This is the backbone of a cargo drone with four rotors. Flat decks will close its top into a box. Datum: its middle, underside of the floor; x forward, z up, in mm.
- Two battery packs, 288 x 152 x 152, stand inside at x ±645, from z 47.
- Decks lie on it, with their top at z 155 and an opening of 296 x 160 round each pack. Spar clamps are screwed through them at x ±830 ±28.5, y ±119; each of the four brings 578 N of lift.
- Landing legs: screws at x ±630 ±31, y ±94. Each leg brings 1.7 kN upward and 440 N m about y.
- Cargo posts at x ±315, y ±88 pull down with 800 N each in a hard landing.
- Uneven thrust twists it with 430 N m.
- Riveted to the walls: bulkheads inside at x ±462 and ±798, trays under the packs, and ribs for the skin outside at x 0 and ±481. The bulkheads at x ±462, at the waist, are riveted to the floor as well, and join the decks with their top lips.
- Angle brackets inside tie the leg screws and the cargo posts to the walls.
- On the floor: busbar insulators at x ±14, y ±48; contactors with screws at x ±200 ±38, y 76; guard pillars at x ±68, y ±93; the camera's cable gland at x 770, y 0.
- Room inside the skin: 300 wide, x ±800 at the floor, x ±885 at the top.
- Damp air. Low mass matters.
- Quantity: 100 a year.

A closed box resists twist far better than an open channel, so the trough is a hat section that the decks complete. Laser cutting and four bends make it from one 1.5 mm sheet, with no press tool of its own. 5052 bends well and resists corrosion.

The box encloses about 210 x 153 mm. Twist gives a shear flow of 430 N m / (2 x 0.032 m²) = 6.7 N/mm, or 4.5 MPa in plain sheet where the deck is whole. That leaves room for round windows of up to 110 mm, which save mass; the stress round them is higher and needs a test.

The packs' openings cost far more. Beside each, the deck keeps only a 50 mm strip along either edge, and the top's shear of 6.7 N/mm x 210 mm = 1.4 kN bends the two: 0.7 kN x 148 mm = 104 N m on each. With the flange and the top of the wall, a strip has a section modulus of about 800 mm³, which makes 130 MPa. 5052-H32 yields at 160, so this holds with only 1.2 in hand, and belongs in the same test.

The walls stand at y ±105. That takes the packs, and puts the leg screws only 9.5 mm from a wall, which carries their load better than the floor would. Flanges turn outward to y ±130 and take the decks and spar screws at y ±119. The ends slant from x ±790 at the floor to ±875 at the top, to stay inside the skin.

The model, in CadQuery:

```python
"""Trough, with the brief's datum at z 534. Its flanges and the waist bulkheads' top lips are drilled in one jig when they are riveted together, so that no bend's scatter reaches a deck's holes."""

import cadquery as cq

BOTH = (1, -1)
CORNERS = [(1, 1), (1, -1), (-1, 1), (-1, -1)]
ROTOR_X = 830
WELL_X = 645
CAMERA_X = 770
CAMERA_THREAD = 16
SHEET, BEND_R = 1.5, 2
FLOOR_Z, DECK_Z = 534, 689
TROUGH_Y, FLANGE_Y, FLOOR_X, FLANGE_X, SLANT = 105, 130, 790, 875, (542, 678)
FLANGE_HOLE_Y = 119
DECK_SCREW_X, DECK_RIVET_X = (60, 240, 390, 428), (456, 490, 560, 680, 770)
WALL_WINDOWS = [(75, 612, 100), (210, 612, 100), (375, 620, 90), (560, 634, 68), (648, 634, 68), (736, 634, 68)]
FLOOR_WINDOWS = [(112, 0, 100), (255, 0, 100), (380, 0, 90), (535, 0, 110), (680, 0, 110)]
WAIST_X = 462
BULKHEAD_X = 798
BULKHEAD_RIVET = 11
BULKHEAD_RIVET_Z = (560, 612, 666)
SPLICE_RIVET_Y = (85, 30, -30, -85)
BRACKET_Y = 88
BRACKET_SCREW = (27, 14.5)
LEG_RIVET_X = (85, 62)
LEG_RIVET_Z = (12, 33)
TRAY_RIVET_X = (-114, -43, 43, 114)
TRAY_RIVET_Z = 592
RIVET_HOLE = 4.1
CLINCH = {3: (4.2, 6.3, 1.5), 5: (6.4, 8.7, 2), 6: (8.7, 11, 4)}  # thread: shank, body, height
REST_X = 481
RIB_X = (REST_X, 0, -REST_X)
RIB_RIVET_Z = (600, 666)
RIB_RIVET_X = (13, -13)
BAR_Y = 48
INSULATOR_X = 14
CONTACTOR_X = 200
CONTACTOR_Y = 76
CONTACTOR_EAR = 38
GUARD_SCREW = (68, 93)
CLAMP_SCREW = 28.5
LEG_X = 630
LEG_BOLT = (31, 94)
CRADLE_X = 315
HANGER_Y = BRACKET_Y
FLOOR_TOP, DECK_UNDER, FLANGE_UNDER = FLOOR_Z + SHEET, DECK_Z - SHEET, DECK_Z - 2 * SHEET
WALL_Y = TROUGH_Y - SHEET


def mirrored(points):
    """The points, and their images on the other side of x = 0."""
    return [(s * p[0], *p[1:]) for p in points for s in (BOTH if p[0] else (1,))]


def four(x, y):
    return [(sx * x, sy * y) for sx, sy in CORNERS]


def drilled(plane, holes):
    """A workplane with round holes, each (x, y, diameter)."""
    for x, y, diameter in holes:
        plane = plane.moveTo(x, y).circle(diameter / 2)
    return plane


def corner(*places):
    """A filter for the edges along x at the places, each (y, z), on both sides of y = 0."""
    def at_corner(edge):
        c = edge.Center()
        return any(abs(abs(c.y) - y) < 0.01 and abs(c.z - z) < 0.01 for y, z in places)
    return at_corner


LEG_BOLTS = [(s * LEG_X + x, y) for s in BOTH for x, y in four(*LEG_BOLT)]
HANGERS = four(CRADLE_X, HANGER_Y)
INSULATORS = four(INSULATOR_X, BAR_Y)
CONTACTOR_SCREWS = [(s * CONTACTOR_X + t * CONTACTOR_EAR, CONTACTOR_Y) for s, t in CORNERS]
SPAR_SCREWS = [(x + s * CLAMP_SCREW, y) for x, y in four(ROTOR_X, FLANGE_HOLE_Y) for s in BOTH]
DECK_RIVETS = [p for x in DECK_RIVET_X for p in four(x, FLANGE_HOLE_Y)]
DECK_SCREWS = [p for x in DECK_SCREW_X for p in four(x, FLANGE_HOLE_Y)]
SPLICE_RIVETS = mirrored([(WAIST_X - BULKHEAD_RIVET, y) for y in SPLICE_RIVET_Y])
BRACKET_X = (CRADLE_X, -CRADLE_X)
LEG_RIVET_AT = mirrored([(x, z) for x in LEG_RIVET_X for z in LEG_RIVET_Z])
LEG_RIVETS = [(s * LEG_X + x, FLOOR_TOP + z) for s in BOTH for x, z in LEG_RIVET_AT]
BRACKET_SCREWS = [(x + s * BRACKET_SCREW[0], FLOOR_TOP + BRACKET_SCREW[1]) for x in BRACKET_X for s in BOTH]
BULKHEAD_RIVETS = mirrored([(x - BULKHEAD_RIVET, z) for x in (WAIST_X, BULKHEAD_X) for z in BULKHEAD_RIVET_Z])
TRAY_RIVETS = mirrored([(WELL_X + x, TRAY_RIVET_Z) for x in TRAY_RIVET_X])
RIB_RIVETS = [(x + dx, z) for x in RIB_X for dx in RIB_RIVET_X for z in RIB_RIVET_Z]
FLOOR_HOLES = [
    *mirrored(FLOOR_WINDOWS), *[(*p, 6.6) for p in LEG_BOLTS + INSULATORS], *[(*p, 8.5) for p in HANGERS], *[(*p, RIVET_HOLE) for p in SPLICE_RIVETS],
    *[(*p, CLINCH[5][0]) for p in CONTACTOR_SCREWS], *[(*p, 3.4) for p in four(*GUARD_SCREW)], (CAMERA_X, 0, CAMERA_THREAD + 0.5)]
WALL_HOLES = [*mirrored(WALL_WINDOWS), *[(*p, RIVET_HOLE) for p in BULKHEAD_RIVETS + TRAY_RIVETS + RIB_RIVETS + LEG_RIVETS], *[(*p, 5.5) for p in BRACKET_SCREWS]]
FLANGE_HOLES = [*[(*p, RIVET_HOLE) for p in DECK_RIVETS], *[(*p, 5.5) for p in SPAR_SCREWS], *[(*p, CLINCH[5][0]) for p in DECK_SCREWS]]

half = [
    (TROUGH_Y, FLOOR_Z), (TROUGH_Y, FLANGE_UNDER), (FLANGE_Y, FLANGE_UNDER),
    (FLANGE_Y, DECK_UNDER), (WALL_Y, DECK_UNDER), (WALL_Y, FLOOR_TOP)]
hat = half + [(-y, z) for y, z in reversed(half)]

trough = (
    cq.Workplane("YZ").workplane(offset=-FLANGE_X)
    .polyline(hat).close().extrude(2 * FLANGE_X)
    .edges().filter(corner((TROUGH_Y, FLOOR_Z), (WALL_Y, DECK_UNDER))).fillet(BEND_R + SHEET)
    .edges().filter(corner((WALL_Y, FLOOR_TOP), (TROUGH_Y, FLANGE_UNDER))).fillet(BEND_R)
)

end = (
    cq.Workplane("XZ")
    .polyline([(FLOOR_X, 500), (900, 500), (900, SLANT[1]), (FLANGE_X, SLANT[1]), (FLOOR_X, SLANT[0])]).close()
    .extrude(2 * FLANGE_Y, both=True)
)
trough = trough.cut(end).cut(end.mirror("YZ"))

trough = (
    trough
    .cut(drilled(cq.Workplane("XZ"), WALL_HOLES).extrude(TROUGH_Y + 1, both=True))
    .cut(drilled(cq.Workplane("XY").workplane(offset=FLOOR_Z), FLOOR_HOLES).extrude(SHEET))
    .cut(drilled(cq.Workplane("XY").workplane(offset=FLANGE_UNDER), FLANGE_HOLES).extrude(SHEET))
)

result = trough
```
